On a hand-guided robot arm, the wrist bends on the forearm and holds the servo that rolls the hand. Datum: the bending axis, level and across. Sizes in mm.

- Bending axis: two 19.2 horns, faces 37 apart, four M3 threads each on a 14 circle. The left one is driven, the right one turns free.
- Roll servo: axis straight ahead, horn face 61.1 ahead, 19.2 across. Case 24.7 high, from 26.6 to 58.6 ahead, 10.1 to the left and 35.1 to the right. A rear stub reaches back to 24.4. Front M2 holes: 29 to the right, 10.25 up and down. Ridges 9 high, level with the roll axis, stand 1.5 proud of the case: in front from 12 to 34 to the right, at the rear from 19 to 34. Two lead plugs sit in its rear, 15 to the right, 5.1 up and down.
- The hand has a stop tab 17.6° wide, 14 to 21.5 from the roll axis, 62.5 to 65.7 ahead. At mid-roll it is centred 73° from left toward down. Roll must end just past 160° each way.
- A three-wire lead crosses the top.
- 50 N on the grip, up or down, 129 ahead.
- Yearly need: 100.

The roll servo lies across the arm, so the body is a box with a fork behind it. The servo slides in from the right, and two screws through the front wall hold it.

The box is 32 mm high, which leaves 3.5 mm above and below a 25.0 mm pocket. Crush ribs 0.15 mm high close the pocket on the case. The front wall is 3.4 mm thick, or 1.7 mm at the groove for the case's ridge, with a 21.4 mm bore round the horn.

The fork's cheeks are 10 mm thick and 24 mm high. The grip's 50 N gives about 6.2 N m at their screw holes. The right horn turns free, so the left cheek takes this alone: roughly 10 MPa, with the cheek taken as solid. The PLA print lies on its left cheek, so this bending runs along the layers and the pocket stands upright. The right cheek then hangs out 34 mm from the box and needs support under it.

A lug 22° wide on the front face sits half a turn from the hand's tab. They meet after 180 − (22 + 17.6)/2 = 160.2°. A clip on top guides the lead.

The part in build123d (millimetres):

```python
"""Leader wrist."""

import math
from build123d import *

SNUG = 0.05                     # a side, round a servo; the printer is set to it with a gauge
LEAD_IN, DIAMOND_TIP = 0.6, 0.7
M2_CLEAR = 2.4
M2_HEAD = 4.2
M2_FLOOR = 2
M3_CLEAR = 3.2
M3_HEAD = 6
M3_FLOOR = 3
SERVO_W = 24.7
SERVO_NOSE = 10.1
SERVO_FACE = 16
SERVO_STEP = 14.5
RIDGE_TOP = 17.5
RIDGE_W = 9
SCREW_Y = 10.25
SCREW_FAR = {1: -29, -1: -32.75}
IDLER_END = 18.2
HORN_D = 19.2
HORN_FACE = 18.5
HORN_CIRCLE = 14
HORN_HOLES = [(HORN_CIRCLE / 2 * math.cos(a), HORN_CIRCLE / 2 * math.sin(a)) for a in map(math.radians, (45, 135, 225, 315))]
CRADLE_R, CRADLE_ARC, CRADLE = HORN_D / 2 + 0.1, 100, [(0, 0), (0, 1.5), (0.9, 1.5), (2.2, 0)]
POCKET_W = SERVO_W / 2 + SNUG
POCKET_H = SERVO_FACE + SNUG
GROOVE_W, GROOVE_H = RIDGE_W / 2 + 0.2, RIDGE_TOP + 0.2
CRUSH_H, CRUSH_R, CRUSH_PITCH = 0.15, 2, 27      # crush ribs on a pocket's side walls: height, radius, apart
RIBBED_W = SERVO_W / 2 + CRUSH_H
ROLL_AT = (61.1, 0, 0)
ROLL_SERVO = Plane((ROLL_AT[0] - HORN_FACE, 0, 0), x_dir=(0, -1, 0), z_dir=(1, 0, 0))
FORK_R = 12
CLIP = [(0.7, 2.2), (0.7, 3.8), (4.2, 3.8), (5.6, 2.2), (5.6, -1), (3, -1), (3, 2.2)]
WRIST_X, WRIST_Y, WRIST_H, WRIST_CHEEK, WRIST_EDGE = (22, 62), (-14.5, 37), 16, 28.5, 1.5      # the cheeks' thickness puts the horn faces on whole layers
WRIST_GUSSET_X, WRIST_GUSSET_R, WRIST_BLEND, WRIST_BORE = 41, 25, 8, 21.4
WRIST_EYE, WRIST_EYE_D, WRIST_EYE_SLIT = (15.5, -7.5), 5, 2      # for a lead, in the left cheek as drawn here, the right one once mirrored
WRIST_WINDOW = (11.5, HORN_FACE - 0.1, -11)
WRIST_VENTS_UNDER, WRIST_DIAMOND = [(35, 25), (49, 25)], (10, 14)
WRIST_CLIP, WRIST_HOLES = (42, -6), [(33, 17), (50, 17)]
STOP_ANGLE = 73
STOP_GAP = 0.5
LUG_X, LUG_R, LUG_ARC = 55, (14, 19.5), 22
TOOL_PLATE = 4.6
PAD_HOLE = 2
ADD = Mode.ADD
CUT = Mode.SUBTRACT
UP = (0, 0, 1)
FORWARD = (1, 0, 0)
BACK = (-1, 0, 0)


def slab(outline, z0, z1, on=Plane.XY, mode=ADD, corner=0):
    """An outline on a plane, extruded from z0 to z1 along the plane's normal."""
    with BuildSketch(on.offset(z0)) as face:
        with BuildLine():
            Polyline(*outline, close=True)
        make_face()
        if corner:
            fillet(face.vertices(), corner)
    return extrude(face.sketch, z1 - z0, dir=on.z_dir, mode=mode)


def block(x0, x1, y0, y1, z0, z1, on=Plane.XY, mode=ADD, corner=0):
    return slab([(x0, y0), (x1, y0), (x1, y1), (x0, y1)], z0, z1, on, mode, corner)


def rounds(spots, d, z0, z1, on=Plane.XY, mode=CUT, roof=None):
    """Holes or bosses; where a roof is given, a hole has a teardrop toward it."""
    with BuildSketch(on.offset(z0)) as face:
        with Locations(*spots):
            Circle(d / 2)
            if roof:
                turn = math.degrees(math.atan2(Vector(roof).dot(on.y_dir), Vector(roof).dot(on.x_dir)))
                Rectangle(d / 2, d / 2, rotation=turn - 45, align=Align.MIN)
    return extrude(face.sketch, z1 - z0, dir=on.z_dir, mode=mode)


def diamonds(spots, size, z0, z1, on=Plane.XY):
    a, b = size[0] / 2, size[1] / 2
    with BuildSketch(on.offset(z0)) as face:
        with Locations(*spots):
            Polygon((a, 0), (0, b), (-a, 0), (0, -b), align=None)
        fillet(face.vertices(), DIAMOND_TIP)
    extrude(face.sketch, z1 - z0, dir=on.z_dir, mode=CUT)


def ruled(sections, mode=ADD):
    """A faceted solid through flat outlines of equally many corners."""
    return loft([Face(Wire.make_polygon(corners)) for corners in sections], ruled=True, mode=mode)


def mouth(x0, x1, y0, y1, z, inward, on=Plane.XY):
    """The lead-in chamfer of a square pocket that opens at z."""
    ruled([[on.from_local_coords((x, y, z + inward * depth)) for x, y in ((x0 - e, y0 - e), (x1 + e, y0 - e), (x1 + e, y1 + e), (x0 - e, y1 + e))]
           for e, depth in ((LEAD_IN + 0.1, -0.1), (-0.1, LEAD_IN + 0.1))], CUT)


def sector(middle, arc, radii, x0, x1):
    """A piece of a ring about the x axis; its middle is an angle from +y toward +z."""
    with BuildSketch(Plane.XY.rotated((middle - arc / 2, 0, 0))) as section:
        with Locations((x0, radii[0])):
            Rectangle(x1 - x0, radii[1] - radii[0], align=Align.MIN)
    revolve(section.sketch, Axis.X, arc)


def across(servo):
    """The plane square to a servo's length: u is its width, v its axis."""
    return Plane(servo.origin, x_dir=servo.y_dir, z_dir=servo.x_dir)


def ribbed_room(servo, x0, x1):
    """The side walls stand off the servo, and two crush ribs on each close the room to the case's width."""
    with BuildSketch(across(servo).offset(x0)) as section:
        Rectangle(2 * RIBBED_W, 2 * POCKET_H)
        with GridLocations(SERVO_W + 2 * CRUSH_R, CRUSH_PITCH, 2, 2):
            Circle(CRUSH_R, mode=CUT)
    extrude(section.sketch, x1 - x0, dir=servo.x_dir, mode=CUT)


def case_screws(side):
    return [(SCREW_FAR[side], SCREW_Y), (SCREW_FAR[side], -SCREW_Y)]


def servo_screw_holes(servo, sides=(1, -1), reach=30, roof=None):
    seat = SERVO_FACE + M2_FLOOR
    for side in sides:
        rounds(case_screws(side), M2_CLEAR, side * SERVO_FACE, side * seat, servo)
        rounds(case_screws(side), M2_HEAD, side * seat, side * reach, servo, roof=roof)


def horn_screw_holes(horn, sides=(1, -1), reach=35, roof=None):
    """Four M3 on the horn's 14 mm circle, and a key hole over the output shaft."""
    seat = HORN_FACE + M3_FLOOR
    for side in sides:
        rounds(HORN_HOLES, M3_CLEAR, side * HORN_FACE, side * seat, horn)
        rounds(HORN_HOLES, M3_HEAD, side * seat, side * reach, horn, roof=roof)
    rounds([(0, 0)], M3_CLEAR, HORN_FACE, reach, horn)


def fork_seats(horn, r, end, sides=(1, -1)):
    """Chamfers the inner edges of a fork's round ends, which point toward end, and puts a cradle behind each horn."""
    radial = horn.z_dir.cross(Vector(end))
    cradle_start = Vector(end).rotate(Axis((0, 0, 0), horn.z_dir), 180 - CRADLE_ARC / 2)
    for side in sides:
        wedge = ((r - LEAD_IN - 0.1, HORN_FACE - 0.1), (r + 0.1, HORN_FACE - 0.1), (r + 0.1, HORN_FACE + LEAD_IN + 0.1))
        revolve(Face(Wire.make_polygon([horn.origin + radial * a + horn.z_dir * side * b for a, b in wedge])), Axis(horn.origin, -horn.z_dir), 180, mode=CUT)
        lip = [horn.origin + cradle_start * (CRADLE_R + out) + horn.z_dir * side * (HORN_FACE - high) for out, high in CRADLE]
        revolve(Face(Wire.make_polygon(lip)), Axis(horn.origin, horn.z_dir), CRADLE_ARC)


def cable_clip(at, along, out, length):
    """Two hooks that face each other over a lead."""
    plane = Plane(at, x_dir=Vector(out).cross(Vector(along)), z_dir=along)
    for s in (1, -1):
        slab([(s * u, v) for u, v in CLIP], -length / 2, length / 2, plane)


def make_wrist():
    (rear, front), (right, left) = WRIST_X, WRIST_Y
    with BuildPart() as wrist:
        block(rear, front, -WRIST_H, WRIST_H, -left, -right, Plane.XZ)
        chamfer(wrist.edges().filter_by(Axis.Y), WRIST_EDGE)
        ruled([[(rear, y, -h), (x, y, -h), (x, y, h), (rear, y, h)] for x, y, h in ((front - WRIST_EDGE, right, WRIST_H - WRIST_EDGE), (WRIST_GUSSET_X, -WRIST_CHEEK, FORK_R))])
        fillet(wrist.edges().group_by(Axis.Y)[0].sort_by(Axis.X)[-1], WRIST_GUSSET_R)
        for side in (1, -1):
            with BuildSketch(Plane.XZ.offset(side * HORN_FACE)) as cheek:
                Circle(FORK_R)
                Rectangle(rear, 2 * FORK_R, align=(Align.MIN, Align.CENTER))
            extrude(cheek.sketch, side * (WRIST_CHEEK - HORN_FACE))
        chamfer([e for e in wrist.edges().filter_by_position(Axis.X, -FORK_R, WRIST_GUSSET_X / 2) if abs(abs(e.center().Y) - WRIST_CHEEK) < 0.01], WRIST_EDGE)
        with BuildSketch(Plane.XY.offset(WRIST_EDGE - FORK_R)) as blend:
            with Locations((rear - WRIST_BLEND, WRIST_CHEEK + WRIST_BLEND)):
                Rectangle(WRIST_BLEND, WRIST_BLEND, align=(Align.MIN, Align.MAX))
                Circle(WRIST_BLEND, mode=CUT)
        extrude(blend.sketch, 2 * (FORK_R - WRIST_EDGE), dir=UP)
        x, z = WRIST_EYE
        rounds([WRIST_EYE], WRIST_EYE_D, -left, -HORN_FACE, Plane.XZ)
        block(x - WRIST_EYE_SLIT / 2, x + WRIST_EYE_SLIT / 2, HORN_FACE, left, -FORK_R, z, mode=CUT)
        sector(STOP_ANGLE, LUG_ARC, LUG_R, LUG_X, ROLL_AT[0] + TOOL_PLATE - STOP_GAP)
        ribbed_room(ROLL_SERVO, -left, SERVO_NOSE)
        block(-left, SERVO_NOSE, -GROOVE_W, GROOVE_W, -IDLER_END - 0.2, GROOVE_H, ROLL_SERVO, CUT)
        mouth(-POCKET_W, POCKET_W, -POCKET_H, POCKET_H, -left, 1, across(ROLL_SERVO))
        rounds([(0, 0)], WRIST_BORE, SERVO_STEP, front, ROLL_SERVO)
        block(rear - 1, ROLL_SERVO.origin.X, WRIST_WINDOW[0], WRIST_WINDOW[1], WRIST_WINDOW[2], 0, mode=CUT)
        block(rear - 1, ROLL_SERVO.origin.X - POCKET_H, WRIST_WINDOW[0], WRIST_WINDOW[1], 0, WRIST_H, mode=CUT)
        servo_screw_holes(ROLL_SERVO, sides=(1,))
        horn_screw_holes(Plane.XZ, roof=UP)
        diamonds(WRIST_VENTS_UNDER, WRIST_DIAMOND, -WRIST_H, -POCKET_W)
        fork_seats(Plane.XZ, FORK_R, BACK)
        rounds(WRIST_HOLES, PAD_HOLE, POCKET_W, WRIST_H)
        cable_clip((*WRIST_CLIP, WRIST_H), FORWARD, UP, 13)
    return wrist.part


piece = make_wrist()

with BuildPart() as other_hand:
    add(mirror(piece, Plane.XZ, mode=Mode.PRIVATE))

result = other_hand.part
```
